Design the pressure tube of a single-acting lift cylinder for a forklift mast. We need 400 a year.

Heights are from the tube's lower end. A welded base closes that end with a 44.8 mm spigot, 10 mm tall. The 45 mm piston rests on it and travels 1,484 mm; at the top of the stroke its upper guiding land reaches 1,536 mm. A threaded collar for the rod's gland is welded round the top end. The collar's vent hole starts at 1,584 mm and must stay open.

The piston goes in from above. Its lip seal measures 47.2 mm when free. The collar narrows to 45.4 mm where it meets the tube, and the tube has to take the seal over from there without cutting it.

Oil pressure is 160 bar at most. The mast's uprights stand 47 mm from the cylinder's axis. Base and collar will be made to suit your outside diameter.

Only the bore needs precision, and it can be bought. I take steel cylinder tube of S355 grade that comes with a honed 45 mm bore, and saw it to length. Boring and honing 1.6 m ourselves would cost more than the tube.

The outside is 55 mm. With a 5 mm wall, 160 bar gives a hoop stress of 16 x 45/(2 x 5) = 72 MPa, about a fifth of the yield strength. That also leaves enough wall to weld base and collar on, and 19 mm to the uprights.

The length is 1,578 mm. The piston's land stops 42 mm short of the top, so it never leaves the honed bore, and the tube ends 6 mm under the vent.

At the top the bore opens to 45.8 mm over the last 1.5 mm. That is wider than the collar's 45.4 mm, so the seal meets no edge on its way in.

The part in CadQuery (millimetres):

```python
"""Cylinder barrel."""

import cadquery as cq

BASE_Z, BASE_T = 67, 20
FLOOR = BASE_Z + BASE_T
FOOT_TOP = FLOOR + 20
BORE = 45
BARREL_D = 55
BARREL_MOUTH = (BORE + 0.8, 1.5)
CYLINDER_BASE_H = 40
BARREL_Z = (FOOT_TOP + CYLINDER_BASE_H, 1725)

length = BARREL_Z[1] - BARREL_Z[0]

result = (
    cq.Workplane("XZ")
    .polyline([
        (BORE / 2, 0),
        (BARREL_D / 2, 0),
        (BARREL_D / 2, length),
        (BARREL_MOUTH[0] / 2, length),
        (BORE / 2, length - BARREL_MOUTH[1]),
    ])
    .close()
    .revolve(360, (0, 0, 0), (0, 1, 0))
)
```
